The drone's polyethylene spray tank comes with a plain round hole for filling, 124 mm in diameter and tilted 15° outward, through a 4 mm wall. Design the neck that goes in it.

Measured along the neck's axis, the mouth must stand clear of the sloping tank: the outer skin lies between about 30 and 64 mm below it. The joint has to be tight for good, against pesticide.

The screw cap has a 124 mm thread of 5 mm pitch, and reaches 18 mm down over the neck. It presses a foam gasket on the mouth, 123.8 mm outside and 110 mm inside. A basket strainer 103 mm in diameter hangs in the mouth by a rim 109.6 mm across. The neck is knocked by cans and hoses. We need 400 a year.

A lasting joint with a polyethylene tank means welding, so the neck is HDPE too; glue hardly holds on it. At 400 a year I turn it from tube and cut the thread, since a mould with an outside thread wouldn't pay.

It is 124 mm outside and 68 mm long. The deepest point of the tank's skin is 64 mm down, so the foot ends about level with the inside of the 4 mm wall there and can be welded all round.

The top 24 mm has a 104 mm bore. That gives a 10 mm wall, which keeps enough behind the coarse thread, resists knocks, and offers a flat mouth for the gasket and the strainer's rim. The thread runs 20 mm down, more than the cap's 18 mm. Below it the bore widens by a cone to 116 mm. The wall is then 4 mm like the tank's, so both melt evenly in welding. Mouth and foot are chamfered to lead in the cap and the neck.

The model, in CadQuery:

```python
"""Fill neck."""

import cadquery as cq

FILL_NECK_D = 124
FILL_MOUTH_D = 104
FILL_NECK_L = 68
NECK_WALL = 4
NECK_THREAD_L = 20


def neck_section(d, mouth_d, length):
    """Outside from the mouth down, then inside from the foot up."""
    r, waist = d / 2, -NECK_THREAD_L - 4
    return [
        (r - 1.2, 0),
        (r, -1.2),
        (r, 1 - length),
        (r - 1, -length),
        (r - NECK_WALL, -length),
        (r - NECK_WALL, waist - 4),
        (mouth_d / 2, waist),
        (mouth_d / 2, 0),
    ]


result = (
    cq.Workplane("XZ")
    .polyline(neck_section(FILL_NECK_D, FILL_MOUTH_D, FILL_NECK_L))
    .close()
    .revolve(360, (0, 0, 0), (0, 1, 0))
)
```
